Two sliding jaws in a pneumatic gripper need a lid that keeps them down and keeps dust out. From the centre of its underside, x along the jaws, it meets a 50 mm square body with four M5 threads on a 36 mm square, two 4 mm pins at x ±8.5 that rise 5.1 mm, and jaws 23.92 mm wide that slide 6 mm each and push up near x ±21.5 with about 510 N apiece, or 1 kN from one alone. Rubber seals, 1.8 mm thick and 30.8 mm long in y, rise 2.5 mm at x ±22.5; the chamber below must breathe about 2.5 cm³ a stroke to felt filters at y ±21.8 to ±24, by way of 8 mm wide recesses behind them that open in the body's top from y ±19 to ±21.8, and 1,000 covers are needed a year.

The underside is a sliding face under load, so I mill the cover from 6061-T6 flat bar and hard anodise it.

At 9 mm thick it has room for 6 mm recesses that sink the screw heads, with 3 mm of metal left under each head. At worst one jaw lifts with about 1 kN, 3.5 mm outside two of the four M5 screws, so these two share 1 kN × 39.5 / 36, about 1.1 kN, or 550 N each on average.

Two grooves, 2 mm wide and 2.5 mm deep, take the tops of the seals. Beyond them the face is cut back by 0.3 mm, so the jaws rub only on the greased side of the seals.

A groove 7 mm wide, 1.5 mm deep and 43.6 mm long crosses the middle and carries the chamber's air to both filters. The pin holes are 4.03 mm wide and 6 mm deep: a close fit that locates the cover, without the pins reaching the bottom. They must be plugged while the cover is anodised, since a hard coat 0.03 mm thick would close them to 4.00 mm and the pins would not enter. The outline is 49 by 48.5 mm.

The model, in FreeCAD:

```python
"""Cover."""

from math import radians, tan

import FreeCAD as App
import Part
from FreeCAD import Vector

EDGE = 0.3  # broken edges and hole mouths
BURR = 0.2  # rims of the screw recesses
POINT = 140  # degrees, drill point
M5_CLEAR = 5.5
BODY_W = 50
CHANNEL_W = 24
COVER_W, COVER_D, COVER_T = 49, 48.5, 9
SCREW_PITCH, RECESS_D, RECESS_DEPTH = 36, 9.3, 6
BREATHER_W, BREATHER_DEPTH = 7, 1.5  # from the jaw chamber to the filters
DOWEL_D = 4
DOWEL_PITCH = 17
DOWEL_SLIP, DOWEL_ROOM = DOWEL_D + 0.03, 6  # the cover's holes
DOWELS = [(side * DOWEL_PITCH / 2, 0) for side in (1, -1)]
WINDOW_LIP = 1
POCKET_T = 2.2
WIPER_X = 22.5
WIPER_GROOVE_W = 2
WIPER_GROOVE_DEPTH = 2.5
MOUTH_PLAY = 0.3


def tip(d):
    """Height of a drill's point."""
    return d / 2 / tan(radians(POINT / 2))


def blind_hole(d, depth):
    """A hole up from z = 0, with its mouth and the drill's point."""
    r = d / 2
    mouth = Part.makeCone(r + EDGE, r, EDGE)
    bore = Part.makeCylinder(r, depth - EDGE, Vector(0, 0, EDGE))
    point = Part.makeCone(r, 0, tip(d), Vector(0, 0, depth))
    return mouth.multiFuse([bore, point])


def slot(length, width, depth, x=0):
    """A round-ended slot along y, up from z = 0."""
    r = width / 2
    y = length / 2 - r
    a, b = Vector(x + r, -y, 0), Vector(x + r, y, 0)
    c, d = Vector(x - r, y, 0), Vector(x - r, -y, 0)
    outline = Part.Wire([
        Part.LineSegment(a, b).toShape(),
        Part.Arc(b, Vector(x, y + r, 0), c).toShape(),
        Part.LineSegment(c, d).toShape(),
        Part.Arc(d, Vector(x, -y - r, 0), a).toShape(),
    ])
    return Part.Face(outline).extrude(Vector(0, 0, depth))


WIPER_W = CHANNEL_W + 2 * WIPER_GROOVE_DEPTH
WIPER_GROOVE_L = WIPER_W + WIPER_GROOVE_W
BREATHER_L = BODY_W - 2 * (WINDOW_LIP + POCKET_T)

dowel_hole = blind_hole(DOWEL_SLIP, DOWEL_ROOM)

cover = Part.makeBox(COVER_W, COVER_D, COVER_T, Vector(-COVER_W / 2, -COVER_D / 2, 0))
uprights = [e for e in cover.Edges if e.BoundBox.ZLength > COVER_T / 2]
cover = cover.makeChamfer(EDGE, uprights)
rims = [e for e in cover.Edges if e.BoundBox.ZLength < COVER_T / 2]
cover = cover.makeChamfer(EDGE, rims)

for x in (-SCREW_PITCH / 2, SCREW_PITCH / 2):
    for y in (-SCREW_PITCH / 2, SCREW_PITCH / 2):
        cover = cover.cut(Part.makeCylinder(M5_CLEAR / 2, COVER_T, Vector(x, y, 0)))
        cover = cover.cut(Part.makeCylinder(RECESS_D / 2, RECESS_DEPTH, Vector(x, y, COVER_T - RECESS_DEPTH)))
        cover = cover.cut(Part.makeCone(RECESS_D / 2, RECESS_D / 2 + BURR, BURR, Vector(x, y, COVER_T - BURR)))

# Grooves for the jaw seals, with a lead-in
for x in (-WIPER_X, WIPER_X):
    cover = cover.cut(slot(WIPER_GROOVE_L, WIPER_GROOVE_W, WIPER_GROOVE_DEPTH, x))
groove_mouths = [
    e for e in cover.Edges
    if abs(e.CenterOfMass.z) < 0.001
    and abs(abs(e.CenterOfMass.x) - WIPER_X) < WIPER_GROOVE_W / 2 + 0.01
]
cover = cover.makeChamfer(EDGE, groove_mouths)

# Outside the seals the cover stands clear of the jaws
clear_l = COVER_W / 2 - WIPER_X
clear_w = CHANNEL_W + 2 * MOUTH_PLAY
for x in (-COVER_W / 2, WIPER_X):
    cover = cover.cut(Part.makeBox(clear_l, clear_w, MOUTH_PLAY, Vector(x, -clear_w / 2, 0)))

# Breather groove
cover = cover.cut(slot(BREATHER_L, BREATHER_W, BREATHER_DEPTH))

# Dowel holes
for x, y in DOWELS:
    cover = cover.cut(dowel_hole.translated(Vector(x, y, 0)))

result = cover.removeSplitter()
Part.show(result)
```
